Gas enters an ion source through an earthed inlet, but the plasma it feeds stands at 1,200 V. A stack of floating discs between them stops a discharge from striking back. Design the housing of that stack. Distances are from its rear end.
- Inlet: M12 × 1 stud reaching 10.5 mm in; a sealing ring, 18 × 12.2 mm, lies against the rear end.
- Then a spring, 6.5 mm long as fitted, and the stack: 10.6 mm across, 20.4 mm long, loaded from the rear.
- Gas baffle: M8 × 1 stud, 10 mm long, its shoulder at 52 mm. It must not touch the stack.
- A coil spring, 15.6 mm inside and 18.4 mm outside, presses backwards with 13 N at 45.5 mm.
- The housing goes in from behind through a 21.4 mm hole in an earthed steel plate, whose front face ends up at 2.5 mm.
- Argon, oxygen or nitrogen inside, vacuum outside; 150 °C bake, with quartz at an estimated 460 °C just ahead.
- 120 a year.

The housing has to insulate 1,200 V in heat and hold two threaded parts. Machinable ceramic does both: it is turned from bar and its threads are cut, with no mould to pay for.

The outside is 20 mm, which passes the 21.4 mm hole with 0.7 mm all round. The earthed plate surrounds the rear 2.5 mm, which leaves 45.5 - 2.5 = 43 mm of surface from the coil spring to earth, so 1,200 / 43 = 28 V/mm.

An 11 mm bore gives the discs 0.2 mm of play. It is 10.5 + 6.5 + 20.4 = 37.4 mm deep, so inlet, spring and stack fill it exactly. The wall there is 4.5 mm. Ahead of it, 14.6 mm remains for the baffle's 10 mm stud, which stops 4.6 mm short of the stack.

At 45.5 mm the outside steps down to 15 mm. The nose centres the coil spring and the step carries its full width. Both threads start with a 2 mm relief, so that the studs' unfinished last turns don't wedge in the ceramic.

CAD program (build123d, mm):

```python
"""Isolator body."""

from math import sqrt
from build123d import *

BODY_H = 251
BRACKET_ZS = (63, 202)
PLATE_T = 6
PLATE_Z = BODY_H - PLATE_T
GRID_T = 0.5
BALL_D = 5
BALL_SEAT = 4
RIM_GAP = sqrt(BALL_D**2 - BALL_SEAT**2)
SPACER_H = 3
SUPPORT_T = 6
ACCEL_SUPPORT_Z = PLATE_Z - SPACER_H - SUPPORT_T
ACCEL_Z = ACCEL_SUPPORT_Z - GRID_T
SCREEN_Z = ACCEL_Z - RIM_GAP - GRID_T
SCREEN_SUPPORT_Z = SCREEN_Z - SUPPORT_T
CHAMBER_H = 104
NECK_L = 9
CHAMBER_Z = SCREEN_SUPPORT_Z - CHAMBER_H
CHAMBER_SPRING = {"outer": 18.4, "wire": 1.4, "coils": 3, "free": 17, "fitted": 12}  # 13 N as fitted
BRACKET_T = 10
DECK_T = 5
DECK_TOP = BRACKET_ZS[0] - BRACKET_T / 2
DECK_Z = DECK_TOP - DECK_T
BOSS_L = 2
GAS_THREAD, GAS_PITCH, GAS_THREAD_L, GASKET = 12, 1, 11, (18, 12.2, 0.5)
INLET_TOP = BOSS_L + GAS_THREAD_L
STAGES = 12
STAGE_H = 1.2
STAGE_SPRING = {"outer": 10, "wire": 0.8, "coils": 3, "free": 9.5, "fitted": 6.5}
SIEVE_T = 0.5
STAGE_ZS = [DECK_Z + INLET_TOP + STAGE_SPRING["fitted"] + i * (STAGE_H + SIEVE_T) for i in range(STAGES)]
ISOLATOR_D, ISOLATOR_L, ISOLATOR_BORE, ISOLATOR_NOSE, RUN_OUT = 20, 52, 11, 15, 2
ISOLATOR_TAP = GAS_THREAD_L + 1.5 * GAS_PITCH
ISOLATOR_Z = DECK_Z + BOSS_L + GASKET[2]
ISOLATOR_ROOM = STAGE_ZS[-1] + STAGE_H + SIEVE_T - ISOLATOR_Z
SPRING_Z = CHAMBER_Z - NECK_L - CHAMBER_SPRING["fitted"]
BAFFLE_THREAD = 8


def turned(profile):
    with BuildPart() as p:
        with BuildSketch(Plane.XZ):
            Polygon(*profile, align=None)
        revolve(axis=Axis.Z)
    return p.part


ISOLATOR_STEP = [(ISOLATOR_NOSE / 2, ISOLATOR_L), (ISOLATOR_NOSE / 2, SPRING_Z - ISOLATOR_Z), (ISOLATOR_D / 2, SPRING_Z - ISOLATOR_Z)]

with BuildPart() as p:
    add(turned([(0, ISOLATOR_L), *ISOLATOR_STEP, (ISOLATOR_D / 2, 0), (0, 0)]))
    Hole(BAFFLE_THREAD / 2)
    Hole(ISOLATOR_BORE / 2, ISOLATOR_ROOM)
    Hole(GAS_THREAD / 2, ISOLATOR_TAP)
    for size, z in ((GAS_THREAD, 0), (BAFFLE_THREAD, ISOLATOR_L)):  # room for each stud's run-out
        with Locations((0, 0, z)):
            Hole((size + 0.5) / 2, RUN_OUT)

result = p.part
```
